Round the impeller of a pool robot's pump, 60 mm across at 2800 rpm, the water needs a close passage up to the outlet, and no finger of 12 mm may reach the blades from the sides, where the water enters. Measured upward from the motor box's roof, the impeller runs from 31.5 to 49.5 mm; a deck's top face lies at 28 mm, with an opening of 156 × 74 mm round the pump that this part has to shut; the outlet grille, 60 mm clear, and the top cover land at 62.5 mm. It may stand on two posts, 7.6 mm across with tops at 10.5 mm, at 52 and 24 mm from the axis and diagonally opposite, which take 3.5 mm screws; two 2.9 mm screws hold the cover to it, 52 mm either side of the axis. Yearly need: 30,000.

The impeller wants a small, even gap, so the bore is narrowest, 62 mm, at the blades' mid-height and opens slightly both ways. That leaves 1 to 1.2 mm at the tips, and it is also the draft that lets two mould cores meet there. ABS, injection moulded, holds this well enough.

A plate of 164 × 82 mm and 2.5 mm thick is moulded on the tube. It overlaps the deck's opening by 4 mm all round and lies 0.2 mm above it, so the legs and not the deck set the height.

Below the plate hang 18 vanes, 4 mm thick, round the mouth. The gaps between them are under 8 mm, which lets the water in from all sides and keeps out a 12 mm finger. The vanes hang free for 22 mm, so 2.5 mm of thickness would be too little: the gaps would be about 9 mm, and near the tips about 4 N sideways would bend each vane by the 1.4 mm that lets a finger through. At 4 mm thick, each vane would have to give 2.1 mm; at 18 N, near the yield of ABS, it gives only 1.3 mm. Two legs slip over the roof's posts, which centre the duct. Two upright posts, ribbed to the tube, take the cover's screws, and the tube's end carries the grille.

CAD program (build123d, mm):

```python
"""Pump duct. z counts up from the pool's floor, on which the robot stands; the motor box's roof is at BOX_TOP."""

import math
from build123d import *

WALL = 2.5
DRAFT = 1
CLEAR_D = 3.9
SMALL_PILOT_D = 2.3
COVER_SCREW_X = 52
PIVOT_Z = 180
TUB_LINE = [(112, 18), (113, 66), (122, 83), (138, 98), (153, 104), (154.7, PIVOT_Z)]  # (y, z) up the wall that carries the deck; only its top height counts here
TUB_TOP = TUB_LINE[-1][1]
HATCH = (78, 37)
BOX_TOP = 154.5
IMPELLER_Z = 186
IMPELLER_H = 18
DUCT_R, DUCT_FROM, DUCT_TO, DUCT_LEGS, DUCT_FOOT_Z = 31, 180, 217, [(52, 24), (-52, -24)], 165
BOTH = (Rot(0, 0, 0), Rot(0, 0, 180))  # right and left, or rear and front


def lean(height, degrees=DRAFT):
    return abs(height) * math.tan(math.radians(degrees))


def turned(*profile):
    """A solid of revolution about z, from its (r, z) outline."""
    return Solid.revolve(Face(Wire.make_polygon([(r, 0, z) for r, z in profile])), 360, Axis.Z)


def rod(d, z0, z1, draft=0):
    """A round boss or hole, d across at z0, that narrows by its draft toward z1."""
    return turned((0, z0), (d / 2, z0), (d / 2 - math.copysign(lean(z1 - z0, abs(draft)), draft), z1), (0, z1))


def outline(points, z=0, r=0):
    wire = Wire.make_polygon([(u, v, z) for u, v in points])
    return Face(wire).fillet_2d(r, wire.vertices()).outer_wire() if r else wire


def prism(points, z0, z1, r=0):
    return Solid.extrude(Face(outline(points, z0, r)), (0, 0, z1 - z0))


def block(xs, ys, zs, r=0, draft=0):
    """A box with corners of radius r, sized at zs[0], that narrows by its draft toward zs[1]."""
    (x0, x1), (y0, y1) = sorted(xs), sorted(ys)
    corners = lambda g: [(x0 + g, y0 + g), (x1 - g, y0 + g), (x1 - g, y1 - g), (x0 + g, y1 - g)]
    if not draft:
        return prism(corners(0), *zs, r)
    g = math.copysign(lean(zs[1] - zs[0], abs(draft)), draft)
    return Solid.make_loft([outline(corners(0), zs[0], r), outline(corners(g), zs[1], r and r - g)], ruled=True)


def span(half, middle=0):
    return middle - half, middle + half


def hatch(grow, z0, z1):
    return block(span(HATCH[0] + grow), span(HATCH[1] + grow), (z0, z1), 8 + grow, -DRAFT)


DUCT_PLATE_Z, GUARD_BARS = TUB_TOP + WALL + 0.2, 18

waist = IMPELLER_Z + IMPELLER_H / 2
with BuildPart() as duct:
    add(turned((0, DUCT_FROM), (DUCT_R + 3.1, DUCT_FROM), (DUCT_R + 3.2, DUCT_PLATE_Z), (DUCT_R + 3.2, DUCT_PLATE_Z + WALL), (DUCT_R + 2.8, DUCT_TO), (0, DUCT_TO)))
    add(hatch(4, DUCT_PLATE_Z + WALL, DUCT_PLATE_Z))  # shuts the filter deck's hatch
    with PolarLocations(0, GUARD_BARS, start_angle=180 / GUARD_BARS):  # guide vanes, 4 thick so that a finger can't spread them
        add(block((DUCT_R + 1.4, DUCT_R + 4.6), span(2), (DUCT_PLATE_Z, BOX_TOP + 3), draft=0.55))
    add(turned((0, DUCT_FROM), (DUCT_R + 1.6, DUCT_FROM), (DUCT_R + 0.6, DUCT_FROM + 1.2), (DUCT_R + 0.2, DUCT_FROM + 4), (DUCT_R, waist), (DUCT_R + 0.3, DUCT_TO), (0, DUCT_TO)), mode=Mode.SUBTRACT)
    with Locations(*DUCT_LEGS):
        add(rod(14, DUCT_PLATE_Z, DUCT_FOOT_Z - 2, DRAFT))
        add(turned((0, 210), (4.7, 210), (3.9, DUCT_FOOT_Z + WALL), (CLEAR_D / 2, DUCT_FOOT_Z + WALL), (CLEAR_D / 2, DUCT_FOOT_Z), (3.95, DUCT_FOOT_Z), (4.1, DUCT_FOOT_Z - 3), (0, DUCT_FOOT_Z - 3)), mode=Mode.SUBTRACT)
    with Locations(*[end * Pos(COVER_SCREW_X, 0) for end in BOTH]):
        add(block((DUCT_R + 2 - COVER_SCREW_X, 0), span(1), (DUCT_PLATE_Z + WALL, DUCT_TO - 5), draft=0.55))
        add(rod(9, DUCT_PLATE_Z + WALL, DUCT_TO, DRAFT))
        add([rod(SMALL_PILOT_D, 200, 220), rod(5, DUCT_PLATE_Z, DUCT_TO - 12, DRAFT)], mode=Mode.SUBTRACT)

result = duct.part
```
